Design the output member of a 7:1 planetary gearhead: it carries three planets and drives a belt pulley. Datum is the gear housing's rear face, forward positive.

- Planets: 18.8 mm outside, 13 mm wide with their washers, centred at 10 mm on a 12.6 mm radius, each on a hardened pin 6 x 20.
- The sun, 8.8 mm outside, enters from behind to 16.5 mm.
- Room round the planets: 41.8 mm diameter, up to 21.6 mm.
- Bearings 17 x 40 x 12 from 22 and 53 mm, with 19 mm between them; a seal lip runs on 17 mm between 67 and 72 mm.
- Pulley: bore 14, from 75 to 97 mm, key 5 x 5 x 16, held by an M5 end screw.

The belt pulls 900 N at 86 mm. Torque peaks at 25.5 N·m and reverses, at 429 rpm in grease. We build 3,000 a year.

At peak, each planet pin takes 25.5 / 3 / 0.0126 = 675 N. A pin held at one end only would tilt its planet, so the head is a cage with a cheek on both sides. Making cage and shaft in one piece avoids a joint in the torque path.

A 42CrMo4 forging gives the 41 mm head and slim shaft without turning away a thick bar. Three windows, 21.6 by 13.2 mm, are milled from the side, and the planets slide in with 0.1 mm on each face. Pins press into 5.98 mm bores from behind and stop on a shoulder, with a 3 mm vent beyond. A 9.3 mm bore guides the sun into mesh.

The 17 mm seat serves both bearings and the seal, with a circlip groove ahead of the front bearing. The shaft steps to 13.98 mm for the pulley and ends 0.5 mm inside its face, so the end screw clamps the pulley. Under the keyway an 11 mm core remains, at 98 MPa in torsion.

The model, in build123d:

```python
"""Carrier shaft."""

from math import cos, radians, sin, tan
from build123d import *

BEARING_FIT = 0.01  # k5
EDGE = 0.3
PITCH = {2: 0.4, 2.5: 0.45, 3: 0.5, 4: 0.7, 5: 0.8, 6: 1}
KEY_WIDTH, KEYSEAT_DEPTH = 5, 3  # DIN 6885 on a 14 mm shaft
END_THREAD_DEPTH = 12  # M5 in the front end
OUTPUT_BEARING = (17, 40, 12)
OUTPUT_BEARING_AT = 63
BEARING_SPACER_L = 19
OUTPUT_SHOULDER_AT = OUTPUT_BEARING_AT + 2 * OUTPUT_BEARING[2] + BEARING_SPACER_L
MODULE = 0.6
SUN_TEETH = 12
PLANET_TEETH = 30
PLANETS = 3
ORBIT_R = MODULE * (SUN_TEETH + PLANET_TEETH) / 2
PLANET_AT, PLANET_W, PIN_D, PIN_PRESS, PIN_L, PIN_VENT_D = 45, 12, 6, 0.02, 20, 3
THRUST_T = 1.2
THRUST_RECESS = 0.7
THRUST_PLAY = 0.1
CARRIER_AT, CARRIER_D, CAGE_L, CAGE_BORE, CAGE_DEPTH, WINDOW_W, WINDOW_R = 41, 41, 21, 9.3, 17.5, 21.6, 3.2  # the bore guides the sun into mesh
WINDOW_H, WINDOW_FLOOR, WINDOW_LEAD_IN = PLANET_W + 2 * (THRUST_T - THRUST_RECESS + THRUST_PLAY), 2, 0.8
WINDOW_Z = PLANET_AT + PLANET_W / 2 - CARRIER_AT
PULLEY_AT = 116
PULLEY_L = 22
PULLEY_BORE = 14
KEY_L = 16
BELT_AT = PULLEY_AT + PULLEY_L / 2
CARRIER_L = PULLEY_AT + PULLEY_L - 0.5 - CARRIER_AT
CARRIER_STEPS = [(CARRIER_D, CAGE_L), (22, OUTPUT_BEARING_AT - CARRIER_AT), (17 + BEARING_FIT, 72),
                 (16.6, PULLEY_AT - CARRIER_AT), (PULLEY_BORE - 0.02, CARRIER_L)]
CARRIER_GROOVE = (16.2, OUTPUT_SHOULDER_AT - CARRIER_AT, OUTPUT_SHOULDER_AT - CARRIER_AT + 1.1)  # DIN 471
FLIP = Rot(180, 0, 0)


def polar(r, angle):
    return r * cos(radians(angle)), r * sin(radians(angle))


PLANET_ANGLES = [360 / PLANETS * k for k in range(PLANETS)]
PINS = [polar(ORBIT_R, angle) for angle in PLANET_ANGLES]


def underneath(points, z):
    return [Pos(x, y, z) * FLIP for x, y in points]


def contour(steps, start=0, inside=False, edge=EDGE):
    """(radius, z) along a row of steps, with a lead-in chamfer on each outer corner."""
    way, points = -1 if inside else 1, []
    for k, (d, end) in enumerate(steps):
        rises = [way * (d - steps[j][0]) / 2 if 0 <= j < len(steps) else 2 * edge for j in (k - 1, k + 1)]
        first, last = [min(edge, round(rise / 2, 1)) if rise > 0.15 else 0 for rise in rises]
        points += [(d / 2 - way * first, start), (d / 2, start + first)] if first else [(d / 2, start)]
        points += [(d / 2, end - last), (d / 2 - way * last, end)] if last else [(d / 2, end)]
        start = end
    return points


def bore(steps, start=0):
    return contour(steps, start, inside=True)


def blind_bore(d, depth):
    return [*bore([(d, depth)])[:2], (d / 2, depth)]


def half_section(outside, inside=None):
    inside = inside or [(0, outside[0][1]), (0, outside[-1][1])]
    with BuildSketch(Plane.XZ) as half:
        Polygon(*outside, *inside[::-1], align=None)
    return half.sketch


def band(d0, d1, z0, z1):
    """Half section of a plain ring."""
    return half_section([(d1 / 2, z0), (d1 / 2, z1)], [(d0 / 2, z0), (d0 / 2, z1)])


def shaft_groove(d, z0, z1):
    return band(d, d + 3, z0, z1)


def pilot_depth(m, depth):
    return depth + 3 * PITCH[m]


def tapped(m, depth):
    """A blind tapped hole down from z = 0, ending in the tap drill's point."""
    r, floor = (m - PITCH[m]) / 2, -pilot_depth(m, depth)
    with BuildPart() as hole:
        with BuildSketch(Plane.XZ):
            Polygon((0, 0), (0, floor - r * tan(radians(31))), (r, floor), (r, -depth), (m / 2, -depth), (m / 2, 0), align=None)
        revolve(axis=Axis.Z)
    return hole.part


def keyseat(shaft_d, z, length):
    """On the +x side of a shaft."""
    with BuildSketch(Plane.YZ.offset(shaft_d / 2 - KEYSEAT_DEPTH)) as seat:
        with Locations((0, z)):
            SlotOverall(length, KEY_WIDTH, rotation=90)
    return seat.sketch


def carrier_window(angle):
    with BuildSketch(Plane(Rot(0, 0, angle) * Plane.YZ.offset(WINDOW_FLOOR).location)) as window:
        with Locations((0, WINDOW_Z)):
            RectangleRounded(WINDOW_W, WINDOW_H, WINDOW_R)
    return window.sketch


def window_lead_in(angle):
    r, half = CARRIER_D / 2, WINDOW_H / 2
    with BuildSketch(Plane(Rot(0, 0, angle) * Plane.XZ.location)) as flare:
        Polygon((r - WINDOW_LEAD_IN, WINDOW_Z - half), (r, WINDOW_Z - half - WINDOW_LEAD_IN), (r, WINDOW_Z + half + WINDOW_LEAD_IN),
                (r - WINDOW_LEAD_IN, WINDOW_Z + half), align=None)
    return flare.sketch


with BuildPart() as carrier:
    revolve(half_section(contour(CARRIER_STEPS)), Axis.Z)
    revolve(shaft_groove(*CARRIER_GROOVE), Axis.Z, mode=Mode.SUBTRACT)
    revolve(half_section(blind_bore(CAGE_BORE, CAGE_DEPTH)), Axis.Z, mode=Mode.SUBTRACT)
    for angle in PLANET_ANGLES:
        extrude(carrier_window(angle), CARRIER_D / 2, mode=Mode.SUBTRACT)
        extrude(window_lead_in(angle), WINDOW_W / 2 - WINDOW_R, both=True, mode=Mode.SUBTRACT)
    with Locations(*underneath(PINS, 0)):  # each pin stops on a shoulder
        CounterBoreHole(PIN_VENT_D / 2, (PIN_D - PIN_PRESS) / 2, PIN_L, CAGE_L)
    extrude(keyseat(PULLEY_BORE, BELT_AT - CARRIER_AT, KEY_L), KEY_WIDTH, mode=Mode.SUBTRACT)
    with Locations((0, 0, CARRIER_L)):
        add(tapped(5, END_THREAD_DEPTH), mode=Mode.SUBTRACT)

result = carrier.part
```
